A therapist walks behind a patient in an exoskeleton and must be able to catch and steady him by the backpack at any moment, with either hand, high or low.

What it mates with, from the midpoint between the two lower posts:
- Four posts end in one plane and take M6 screws, at ±73 mm sideways, at heights 0 and 224 mm.
- The backpack's cover lies 38 mm in front of that plane. From about 85 mm up, a bulge in the middle comes to within 22 mm of it; its flat reaches up to 61 mm either side and its sloping flanks up to 74 mm.
- A holder for the hand controller sits over the top edge, which must be 13 mm above the upper posts. Its two M4 screws enter from behind at height 224 mm, 18 mm to the wearer's left and 50 mm to his right.

It must bear 600 N on any one side. Bare hands, disinfectant, low mass. 100 a year.

A closed ring gives a hold on both sides and below, wherever the hand arrives. The side bars lie beside the bulge's flat, where fingers have about 33 to 38 mm. The bars are about 24 mm wide and 12 mm thick, and 5 mm rounds along the ring's edges make them comfortable to grip.

I mill it from 6061 plate. To save weight, channels 11 mm wide and 9.5 mm deep run along the front of the side bars and the lower bar, out of sight and closed toward the palm. They take out roughly 150 g. But the fingers close over their open side, and edges that are only broken by 0.3 mm wouldn't cut there, but would dig in under a pull of up to 600 N. So the channels' edges have a 1 mm round; the flats beside the channels are just wide enough for it. The top bar stays solid, because the controller's holder needs 8 mm of M4 thread there.

The worst case is a rearward pull in the middle of one side bar, 224 mm between posts: 600 × 224 / 4 = 34 N m. The channelled section has about 270 mm³, so it sees 125 MPa, under half of the alloy's yield. The M6 heads are sunk 7 mm, so no hand meets them.

The model, in CadQuery:

```python
"""Handle frame. x points to the wearer's left, y to the rear and z up; the midpoint between the two lower posts, in the plane where they end, is (0, 251, 277)."""

import math
import cadquery as cq

BOTH = (1, -1)
PITCH = {3: 0.5, 4: 0.7, 5: 0.8, 6: 1, 8: 1.25, 22: 1.5}  # M22 is fine
CLEARANCE = {3: 3.4, 4: 4.5, 5: 5.5, 6: 6.6, 8: 9}
CAP_HEAD = {3: 5.5, 4: 7, 5: 8.5, 6: 10, 8: 13}  # ISO 4762
DRILL_POINT = 0.3  # height of a 118 degree point, in diameters
GRIP_Y, GRIP_ROUND = (251, 263), 5  # 38 mm of room for fingers
GRIP = [(90, 514, 24), (94, 400, 300), (88, 262, 24), (0, 272, 260)]  # the left half of the handle frame
GRIP_HOLE = [(66, 490, 12), (70, 400, 280), (65, 288, 14), (0, 297, 240)]
GRIP_CHANNELS = [[(a * 78.5, 488), (a * 82, 400, 290), (a * 77, 290)] for a in BOTH] + [[(62, 277), (0, 284.5, 250), (-62, 277)]]  # in its front face
GRIP_CHANNEL = (11, 9.5)  # width and depth
CHANNEL_ROUND = 1  # on the channels' front edges, where the fingers press; the flats beside them take no more
GRIP_POSTS = [(a * 73, z) for a in BOTH for z in (277, 501)]
CRADLE_X = -16
CRADLE_SCREWS = 34


def symmetric(half):
    return [*half, *[(-a, *rest) for a, *rest in reversed(half) if a]]


def corner(before, here, after):
    """Where a corner's round starts, its middle and where it ends."""
    p, radius = cq.Vector(*here[:2]), here[2]
    into = (p - cq.Vector(*before[:2])).normalized()
    onward = (cq.Vector(*after[:2]) - p).normalized()
    reach = radius * math.tan(into.getAngle(onward) / 2)
    middle = p + (onward - into).normalized() * (math.hypot(radius, reach) - radius)
    return [v.toTuple()[:2] for v in (p - into * reach, middle, p + onward * reach)]


def outline(corners):
    """A polygon with rounded corners, in the plane of the front face."""
    rounds = [corner(corners[k - 1], c, corners[(k + 1) % len(corners)]) for k, c in enumerate(corners)]
    sketch = cq.Workplane("XZ", origin=(0, GRIP_Y[0], 0)).moveTo(*rounds[-1][2])
    for start, middle, end in rounds:
        sketch = sketch.lineTo(*start).threePointArc(middle, end)
    return sketch.close()


def shifted(path, by):
    """A path of corners, moved to its left."""
    lefts = [cq.Vector(0, 0, 1).cross((cq.Vector(*b[:2]) - cq.Vector(*a[:2])).normalized()) for a, b in zip(path, path[1:])]
    moved = []
    for point, a, b in zip(path, lefts[:1] + lefts, lefts + lefts[-1:]):
        p = cq.Vector(*point[:2]) + (a + b) * (by / (1 + a.dot(b)))
        radius = point[2] if len(point) > 2 else 0
        moved.append((p.x, p.y, radius and max(radius - math.copysign(1, a.cross(b).z) * by, 0)))
    return moved


def tapped(size, depth):
    """The cutter for a blind tapped hole from the rear face, on the y axis."""
    drill = size - PITCH[size]
    mouth = GRIP_Y[1]
    drilled = mouth - depth - 3 * PITCH[size]
    return (
        cq.Workplane("XY")
        .polyline([
            (0, mouth),
            (size / 2, mouth),
            (size / 2, mouth - depth),
            (drill / 2, mouth - depth),
            (drill / 2, drilled),
            (0, drilled - DRILL_POINT * drill),
        ])
        .close()
        .revolve(360, (0, 0, 0), (0, 1, 0))
    )


def make_handle_frame():
    thickness = GRIP_Y[1] - GRIP_Y[0]
    frame = (
        outline(symmetric(GRIP)).extrude(-thickness)
        .cut(outline(symmetric(GRIP_HOLE)).extrude(-thickness))
        .faces("|Y").edges().fillet(GRIP_ROUND)
    )

    wide, deep = GRIP_CHANNEL
    for path in GRIP_CHANNELS:
        corners = [(x, z, r or 4.5) for a in BOTH for x, z, r in shifted(path, a * wide / 2)[::a]]
        frame = frame.cut(outline(corners).extrude(-deep))
    front = frame.faces("<Y").val()
    mouths = sorted(front.innerWires(), key=lambda wire: wire.Length())[:len(GRIP_CHANNELS)]  # the longest wire is the ring's own opening
    frame = frame.newObject([e for wire in mouths for e in wire.Edges()]).fillet(CHANNEL_ROUND)

    # screws of the posts, with their heads sunk in the rear face
    frame = (
        frame.copyWorkplane(cq.Workplane("ZX", origin=(0, GRIP_Y[1], 0)))
        .pushPoints([(z, x) for x, z in GRIP_POSTS])
        .cboreHole(CLEARANCE[6], CAP_HEAD[6] + 0.1 * 6, 7)
    )

    # threads for the cradle's screws
    for a in BOTH:
        frame = frame.cut(tapped(4, 8).translate((CRADLE_X + a * CRADLE_SCREWS, 0, GRIP_POSTS[1][1])))
    return frame


result = make_handle_frame()
```
